A robotic mower's blade is sold with its hub, which must push onto a steel coupling by hand and come off again with a simple tool; one is needed in each of 30,000 mowers a year. Heights count from the coupling's lower end. The coupling has flats 19 mm apart and round sides that widen by 0.5 degrees to 24 mm at a shoulder at 15 mm; above it a 16 mm neck follows. The lowest 1.7 mm of the round sides is a lead-in. The 8 mm motor shaft sticks out 2.5 mm below. The blade, 280 mm across, lies between -1 and 0.8 mm out to 46 mm radius, and 5 mm lower beyond 54 mm. It has a 46 mm hole, two 4.6 mm holes at 31 mm radius and, a quarter turn from these, two windows between 30 and 41 mm radius for the tool. A guard leaves a room of 38 mm radius and 20 mm height, less four screw heads that hang down to 16.3 mm at radii of 20 to 30 mm. It runs at 3,400 rpm with up to 1.1 N m among wet grass.

The hub needs springs, a close fit and low friction in one piece, so it is moulded in acetal.

A closed socket 14 mm deep fits the coupling's flats, which turn it, with 0.05 mm of play a side at the floor and 0.17 mm at the mouth, and its round sides with 0.05 mm all the way up. That alone keeps the blade straight: over 12 mm of contact the tip can tilt by about 0.12 / 12 x 140 = 1.4 mm. The catches only hold it on.

The two catches are arms 9 mm wide that taper from 3.1 to 2.2 mm. Each barb laps the shoulder by 1.5 mm. Taken as even arms 15.3 mm long, they strain by 1.5 x 3.1 x 1.5 / 15.3² = 3 % as they snap over, which acetal bears for the few changes in its life. Windows in the floor let the mould reach under the barbs, so no slide is needed.

A 45.8 mm spigot centres the blade. Two bosses at 31 mm radius take thread-forming screws; they end 3.5 mm below the level of the guard's screw heads. At 1.1 N m each screw carries only 18 N.

The part in build123d (millimetres):

```python
"""Blade hub. It pushes onto the coupling; a forked tool spreads its two catches through the blade's windows.

The coupling's lower end, from which the brief counts heights, lies at z = 66.
"""

import math
from build123d import *

CUT_HIGH = 60
SCREW_PILOT = 3.3
BLADE_T = 1.8
BLADE_DISH = 5
BLADE_HOLE = 46
BLADE_SCREW_R = 31
COUPLING_D = 24
COUPLING_FLATS = 19
COUPLING_Z = (66, 81, 88)
COUPLING_TAPER = 0.5
CATCH_W, CATCH_T, CATCH_LAP, CATCH_PLAY = 9, (3.1, 2.2), 1.5, 0.3  # each catch holds 220 N without friction; with its play, the socket takes all tilt
MOTOR_SHAFT = 8


def tan(degrees):
    return math.tan(math.radians(degrees))


def pin(at, z0, z1, d0, d1=None, draft=0.6):
    """A drafted round from z0 to z1: d0 across at z0, and narrowing toward z1 unless d1 is given."""
    d1 = d0 - 2 * abs(z1 - z0) * tan(draft) if d1 is None else d1
    plane = Plane((*at[:2], z0), z_dir=(0, 0, 1 if z1 > z0 else -1))
    return Solid.make_cylinder(d0 / 2, abs(z1 - z0), plane) if d0 == d1 else Solid.make_cone(d0 / 2, d1 / 2, abs(z1 - z0), plane)


def pilot_hole(at, mouth, end, d):
    """A drafted hole for a thread-forming screw, d across half way in."""
    return pin(at, mouth, end, d + abs(end - mouth) * tan(0.6))


def grown(points, by):
    """A closed polygon with each side moved outward."""
    points = [Vector(*p) for p in points]
    turn = math.copysign(1, sum(p.cross(q).Z for p, q in zip(points, points[1:] + points[:1])))
    normals = [(q - p).normalized().cross(Vector(0, 0, turn)) for p, q in zip(points, points[1:] + points[:1])]
    return [tuple(p + (m + n) * (by / (1 + m.dot(n))))[:2] for p, m, n in zip(points, normals[-1:] + normals, normals)]


def outline(points, by=0, radius=0):
    """A polygon as a face, grown by so much, with round corners."""
    face = Face(Wire.make_polygon(grown(points, by)))
    return face.fillet_2d(radius + by, face.vertices()) if radius else face


def prism(points, z0, z1, draft=1, by=0, radius=0, plane=Plane.XY):
    """A polygon, grown by so much at z0, that narrows with its draft toward z1."""
    ends = ((z0, by), (z1, by - abs(z1 - z0) * tan(draft)))
    return Solid.make_loft([plane.offset(z) * outline(points, b, radius).outer_wire() for z, b in ends], ruled=True)


def oblong(x0, x1, y0, y1):
    return [(x0, y0), (x1, y0), (x1, y1), (x0, y1)]


def rib(a, b, z0, z1, root, draft=0.6):
    """A rib from a to b that stands on z0."""
    a, b = Vector(*tuple(a)[:2]), Vector(*tuple(b)[:2])
    across = (b - a).normalized().cross(Vector(0, 0, root / 2))
    return prism([tuple(p)[:2] for p in (a - across, b - across, b + across, a + across)], z0, z1, draft)


def turned(profile):
    """A solid of revolution about z from (r, z) corners."""
    return Solid.revolve(Plane.XZ * Face(Wire.make_polygon(profile)), 360, Axis.Z)


def coupling_r(z):
    """The radius of its round sides, which taper like the hub's socket."""
    return COUPLING_D / 2 - (COUPLING_Z[1] - z) * tan(COUPLING_TAPER)


BLADE_TOP, HUB_BOSS = CUT_HIGH + BLADE_DISH + BLADE_T, 12
HUB_CATCH, HUB_GRIP = COUPLING_Z[1] + CATCH_PLAY, COUPLING_D / 2 + 0.15  # the barbs' undersides, the arms' inner faces
SOCKET_TOP, SOCKET_WALL, SOCKET_PLAY = COUPLING_Z[1] - 1, 2.7, 0.05


def hub_window(side):
    """Lets the mould reach under a barb."""
    ends = ((COUPLING_Z[0] - 4, CATCH_LAP + 2.2, CATCH_W / 2 + 1.1), (HUB_CATCH, CATCH_LAP + 0.6, CATCH_W / 2 + 0.1))  # z, depth from the arm, half width
    return Solid.make_loft([Pos(0, 0, z) * outline(oblong(*sorted((side * (HUB_GRIP - deep), side * (HUB_GRIP + (HUB_CATCH - z) * tan(0.6)))), -half, half)).outer_wire() for z, deep, half in ends], ruled=True)


def hub_socket():
    """A closed ring that fits the coupling's flats and round sides, with a loop behind each catch."""
    seat, top, wall, flat, gap = COUPLING_Z[0], SOCKET_TOP, SOCKET_WALL, COUPLING_FLATS / 2 + SOCKET_PLAY, CATCH_W / 2 + 1.7
    loop, (low, high) = HUB_GRIP + CATCH_T[0] + 2.4, (2 * (coupling_r(z) + SOCKET_PLAY) for z in (seat, top + 1))
    ring = pin((0, 0), seat - 0.5, top, COUPLING_D + 2 * wall + 0.3) & prism(oblong(-20, 20, -flat - wall - 0.3, flat + wall + 0.3), seat - 1, top + 1, 0.6)
    ring = ring.fuse(prism(oblong(-loop, loop, -gap, gap), seat - 0.5, top, 0.6, by=wall + 0.2, radius=1))
    bore = pin((0, 0), seat, top + 1, low, high) & prism(oblong(-20, 20, -flat, flat), seat, top + 2, -0.5)
    return ring.cut(bore, prism(oblong(-loop, loop, -gap, gap), seat, top + 1, -0.6, radius=1))


seat, catch, grip, R, tip = COUPLING_Z[0], HUB_CATCH, HUB_GRIP, BLADE_HOLE / 2 - 0.1, COUPLING_D / 2 - CATCH_LAP
with BuildPart() as hub:
    add(turned([(0, seat - 3), (R - 1, seat - 3), (R - 0.05, seat - 2), (R, BLADE_TOP), (R + 4, BLADE_TOP), (R + 3.9, BLADE_TOP + 3), (R - 2.7, BLADE_TOP + 3), (R - 2.8, seat), (0, seat)]))
    add(hub_socket())
    for s in (-1, 1):
        add(prism(oblong(-6, 6, *sorted((s * (R + 1), s * (BLADE_SCREW_R + 5)))), BLADE_TOP, BLADE_TOP + 3, 2, radius=4))
        add(pin((0, s * BLADE_SCREW_R), BLADE_TOP + 1, BLADE_TOP + HUB_BOSS, 8.6))
        add(pilot_hole((0, s * BLADE_SCREW_R), BLADE_TOP - 1, BLADE_TOP + HUB_BOSS + 1, SCREW_PILOT), mode=Mode.SUBTRACT)
        add([rib((t * 4, s * (COUPLING_FLATS / 2 + 2)), (t * 4, s * (R - 1.8)), seat - 0.5, seat + 4, 2) for t in (-1, 1)])
        arm = [(grip - 0.5, seat - 0.5), (grip + CATCH_T[0], seat - 0.5), (grip + CATCH_T[1], catch + 3.5), (grip, catch + 3.5), (tip, catch + 0.7), (tip, catch), (grip - 0.5, catch)]
        add(prism([(s * x, z) for x, z in arm], -CATCH_W, CATCH_W, 0, plane=Plane.XZ) & prism(oblong(-20, 20, -CATCH_W / 2 - 0.15, CATCH_W / 2 + 0.15), seat - 1, catch + 5, 0.6))  # a catch
        add(hub_window(s), mode=Mode.SUBTRACT)
    add(pin((0, 0), seat - 4, seat + 1, MOTOR_SHAFT + 0.15, MOTOR_SHAFT + 0.15), mode=Mode.SUBTRACT)

result = hub.part
```
